At the tail of a small quadcopter, one part has to hold the video antenna's socket, a light board and two aerial wires. Origin: on the lower deck, midway between two posts; y aft, z up, in mm.

- **Posts:** 5 across at x = ±8, 25 tall. The upper deck must seat on them. The part drops over them before that deck goes on.
- **Antenna socket:** pointing aft on x = 0, z = 5. It needs a 6.5 hole; its 7.94 hexagon, 2 thick, sits in front and must not turn when the nut is tightened.
- **Light board:** 35 x 13, front face at y = 7, centre at z = 18.5, two M2 screws at x = ±8.
- **Aerials:** 1.1 thick, rising at x = ±14, y = 3.

The 7 g antenna's mass lies about 20 behind and 30 above its socket, and pulls with 1.4 N in a hard landing. Volume: 5,000 a year.

Sleeves, a wall and screw seats in one light piece call for moulding, and PA6 is tough enough for an antenna that gets knocked.

Two sleeves slide over the posts. They are 24.8 mm long, 0.2 mm short, so the upper deck seats on metal. A 2 mm shelf at 11.5 mm joins them and marks the parting line. Sleeves and bores taper 0.5° from there both ways, from a 5.3 mm bore and 7.8 mm outside.

A 2.2 mm bulkhead below the shelf takes the socket. Its hexagon lies between the sleeves with about 0.2 mm on each side, so they stop it turning.

Above the shelf, an ear behind each sleeve reaches the light board. Its upper hole, 3 mm across and 3.6 mm deep, takes a 3 mm long M2 insert; a second hole below it only cores out thick plastic. The shelf's outer ends have 1.6 mm holes for the aerials.

The part in build123d (millimetres):

```python
"""Tail mount. Slides over the two tail standoffs; z = 0 is the deck and y = 0 the line of the standoffs."""

import math
from build123d import *

STANDOFF_L = 25
TAIL_POST = (8, 81.5)
ROOT_R = 0.4
INSERT_D = 3
SHELF_UP, SHELF_T, SLEEVE_D, SLEEVE_BORE, MOUNT_DRAFT = 11.5, 2, 7.8, 5.3, 0.5
SLEEVE_L = STANDOFF_L - 0.2  # the plates seat on the standoffs, not on the sleeves
WING_X = 14
AERIAL_HOLE = 1.6
EAR_W = 6
EAR_TOP = 21.5
TAIL_INSERT_HOLE = 3.6
BULKHEAD_Y, BULKHEAD_T, SMA_UP = 86, 2.2, 5
SMA_HOLE = 6.5
TAIL_BOARD_Y = 88.5
TAIL_BOARD_UP = 18.5
EAR_HOLES = (TAIL_BOARD_UP, TAIL_BOARD_UP - INSERT_D - 1.3)  # the lower one cores the ear out
HANGING = (Align.CENTER, Align.CENTER, Align.MAX)


def whole(half):
    """A symmetric outline from its +x half."""
    return half + [(-x, y) for x, y in reversed(half)]


def corners(sketch):
    """The vertices of a sketch at which its edges do not run on smoothly."""
    def way(edge, vertex):
        return edge.tangent_at(0 if (edge.position_at(0) - Vector(vertex)).length < 1e-4 else 1)
    found = []
    for vertex in sketch.vertices():
        a, b = [e for e in sketch.edges() if any((Vector(v) - Vector(vertex)).length < 1e-4 for v in e.vertices())]
        if abs(way(a, vertex).dot(way(b, vertex))) < 0.9999:
            found.append(vertex)
    return found


def rounded(points, radius):
    """A polygon with rounded corners, facing up."""
    if sum(a[0] * b[1] - a[1] * b[0] for a, b in zip(points, points[1:] + points[:1])) < 0:
        points = points[::-1]
    with BuildSketch() as shape:
        Polygon(*points, align=None)
        fillet(corners(shape.sketch_local), radius)
    return shape.sketch


def turned(profile):
    """A half section (radius, z) to be revolved about z."""
    with BuildSketch(Plane.XZ) as half:
        Polygon(*profile, align=None)
    return half.sketch


x, reach, back, taper = TAIL_POST[0], TAIL_BOARD_Y - TAIL_POST[1], BULKHEAD_Y - TAIL_POST[1], math.tan(math.radians(MOUNT_DRAFT))
r, bore, above, below = SLEEVE_D / 2, SLEEVE_BORE / 2, (SLEEVE_L - SHELF_UP) * taper, SHELF_UP * taper
with BuildPart() as sleeve:
    revolve(turned([(0, 0), (r - below, 0), (r, SHELF_UP), (r - above, SLEEVE_L), (0, SLEEVE_L)]), Axis.Z)
    with BuildSketch(Plane.XZ):
        with Locations((0, SHELF_UP)):
            Trapezoid(EAR_W, EAR_TOP - SHELF_UP, 90 - MOUNT_DRAFT, align=(Align.CENTER, Align.MIN))
    extrude(amount=-reach)
with BuildPart() as core:
    revolve(turned([(0, 0), (bore + below, 0), (bore, SHELF_UP), (bore + above, SLEEVE_L), (0, SLEEVE_L)]), Axis.Z)
with BuildPart() as mount:
    with BuildSketch(Plane.XY.offset(SHELF_UP)):
        add(rounded(whole([(x + 3, -5), (WING_X + 2.4, 1), (WING_X + 2.4, 5.6)]), 1.5))
    extrude(amount=SHELF_T)
    with BuildSketch(Plane.XZ.offset(-back)):
        Polygon(*whole([(x + 1 - below, 0), (x + 1, SHELF_UP)]), align=None)
    extrude(amount=BULKHEAD_T)
    with Locations((x, 0), (-x, 0)):
        add(sleeve.part)
        add(core.part, mode=Mode.SUBTRACT)
    shelf = [f for f in mount.faces().filter_by(Axis.Z) if abs(f.center().Z - SHELF_UP - SHELF_T) < 0.01]
    fillet([e for f in shelf for e in f.edges() if e.is_interior], ROOT_R)
    with Locations(Location((0, back, SMA_UP), (-90, 0, 0))):
        Cylinder(SMA_HOLE / 2, BULKHEAD_T, align=HANGING, mode=Mode.SUBTRACT)
    with Locations((WING_X, 3), (-WING_X, 3)):
        Hole(AERIAL_HOLE / 2)
    with Locations(*[Location((s * x, reach, z), (-90, 0, 0)) for s in (1, -1) for z in EAR_HOLES]):
        Cylinder(INSERT_D / 2, TAIL_INSERT_HOLE, align=HANGING, mode=Mode.SUBTRACT)

result = mount.part
```
